Behind a crescent window in the nose of a toy quadcopter sits a white lamp. This piece closes the window on the aircraft's left side and lets the light out.

Datum: aircraft middle at the shell seam; x to the left, nose toward −y, z up.
- Window in plan: one arc through (18.2, −39.4), (14.3, −45.4), (9.3, −49.8); a line to (8.4, −54); an arc through (14.6, −48.6) to (19.2, −40); a line back.
- It is cut plumb through a curved ABS canopy 0.9 mm thick. The outer face must continue the canopy's skin.
- Lamp at (12.7, −47), on a board whose top is at z 0.2. Stay above z 2.
- It is fitted from inside, before the shells close, and must not be pushed in or fall out in a crash.
- Outdoor use. 100,000 a year.

The piece must be clear, tough and able to bond to ABS, so it is moulded in clear polycarbonate.

A crescent fills the window with 0.08 mm of gap all round, and its face is cut to the canopy's own curve, so the skin runs on across it. Behind the wall it widens into a flange that reaches 1.2 mm past the window's edge. The flange can't pass outward through the window, and it gives the cement a land that doesn't show.

The flange's front follows the inside of the wall with 0.04 mm left for cement. Its back follows the same curve 2.1 mm below the skin. That makes the flange about 1.2 mm thick and the window itself 2.1 mm.

Everything is cut off at z 2.5, which keeps the flange clear of the lamp board.

The part in build123d (millimetres):

```python
"""Nose lens left."""

import functools
import math
from build123d import *

WALL = 0.9
DRAFT = 1
SKIRT = 0.5  # the skins run this far past the seam before they are trimmed
HULL = [(-59.2, 0, 0, 0), (-57.4, 8, 4, 3.6), (-52.6, 14.1, 8.1, 6.7), (-45, 20.7, 12.4, 9), (-35, 25.8, 16.3, 10.4),
        (-22, 29, 19.6, 11), (-7, 30.2, 21.3, 11), (8, 29.6, 21.4, 11), (22, 27.4, 19.9, 11), (34, 24.8, 17.3, 11),
        (44, 22.4, 14.3, 10.4), (52, 20.4, 11.3, 9.6), (59, 18.8, 8.4, 8.8)]
FULLNESS = {1: 2.4, -1: 3}  # of the sections above and below the seam; 2 is an ellipse
EYE = [(18.2, -39.4), (14.3, -45.4), (9.3, -49.8), (8.4, -54), (14.6, -48.6), (19.2, -40)]
EYE_FLANGE, EYE_WALL = 1.2, 1.2


def lean(height, angle=DRAFT):
    return abs(height) * math.tan(math.radians(angle))


def layer(z0, z1):
    return Solid.make_box(400, 400, abs(z1 - z0), Plane((-200, -200, min(z0, z1))))


def fair(rows, start=None):
    """The cubic spline through rows of numbers, as a function of the row's number; start sets some columns' first slopes."""
    last, columns = len(rows) - 1, []
    for k, p in enumerate(zip(*rows)):
        m = [0.0] * len(p)
        for _ in range(40):
            m[0] = (start or {}).get(k, (3 * (p[1] - p[0]) - m[1]) / 2)
            for i in range(1, last):
                m[i] = (3 * (p[i + 1] - p[i - 1]) - m[i - 1] - m[i + 1]) / 4
            m[last] = (3 * (p[last] - p[last - 1]) - m[last - 1]) / 2
        columns.append((p, m))

    def at(s):
        i = min(max(int(s), 0), last - 1)
        t = s - i
        return [(1 + 2 * t) * (1 - t) ** 2 * p[i] + t * (1 - t) ** 2 * m[i] + t * t * (3 - 2 * t) * p[i + 1] + t * t * (t - 1) * m[i + 1] for p, m in columns]
    return at


def normal(surface, s, t, step=0.001):
    return (surface(s + step, t) - surface(s - step, t)).cross(surface(s, t + step) - surface(s, t - step)).normalized()


def spline(points):
    return Edge.make_spline(points, parameters=list(range(len(points))))


def dome_surface(side):
    row, n = fair(HULL, {0: 0}), FULLNESS[side]

    def surface(s, t):
        y, half, high, deep = row(s)
        high = high if side > 0 else deep
        c, z = math.cos(t), math.sin(t)
        r = (abs(c) ** n + abs(z) ** n) ** (-1 / n)
        return Vector((half - lean(high * r * z, 2)) * r * c, y, high * r * z - SKIRT)
    return surface


@functools.cache
def dome(inset, side=1):
    """Canopy or belly, lofted from the nose to past the tail."""
    surface = dome_surface(side)
    stations = [0.4, 0.6, 0.8, 1, 1.33, 1.67, *(k / 2 for k in range(4, 2 * len(HULL) - 1))]
    sections = []
    for s in stations:
        points = [surface(s, t) - normal(surface, s, t) * inset for t in (k * math.pi / 16 for k in range(17))]
        points[0].Z = points[-1].Z = -SKIRT
        if s in (stations[0], stations[-1]):
            points = [Vector(p.X, points[8].Y, p.Z) for p in points]
        sections.append(Wire([spline(points), Edge.make_line(points[-1], points[0])]))
    solid = Solid.make_loft(sections)
    return solid if side > 0 else solid.mirror(Plane.XY)


def eye(grown):
    """A prism on the crescent of the nose window at +x."""
    with BuildPart() as part:
        with BuildSketch(Plane.XY.offset(1)):
            with BuildLine():
                ThreePointArc(*EYE[:3])
                Line(EYE[2], EYE[3])
                ThreePointArc(*EYE[3:])
                Line(EYE[5], EYE[0])
            make_face()
            if grown:
                offset(amount=grown, kind=Kind.INTERSECTION)
        extrude(amount=15)
    return part.part


@functools.cache
def make_nose_lens_left():
    """A crescent that fills the window, on a flange behind the wall."""
    with BuildPart() as flange:
        add(eye(EYE_FLANGE))
        add(layer(2.5, 20), mode=Mode.INTERSECT)
        add(dome(WALL + 0.04), mode=Mode.INTERSECT)
    with BuildPart() as part:
        add(eye(-0.08))
        add(dome(0), mode=Mode.INTERSECT)
        add(layer(2.5, 20), mode=Mode.INTERSECT)
        add(flange.part)
        add(dome(WALL + EYE_WALL), mode=Mode.SUBTRACT)
    return part.part


result = make_nose_lens_left()
```
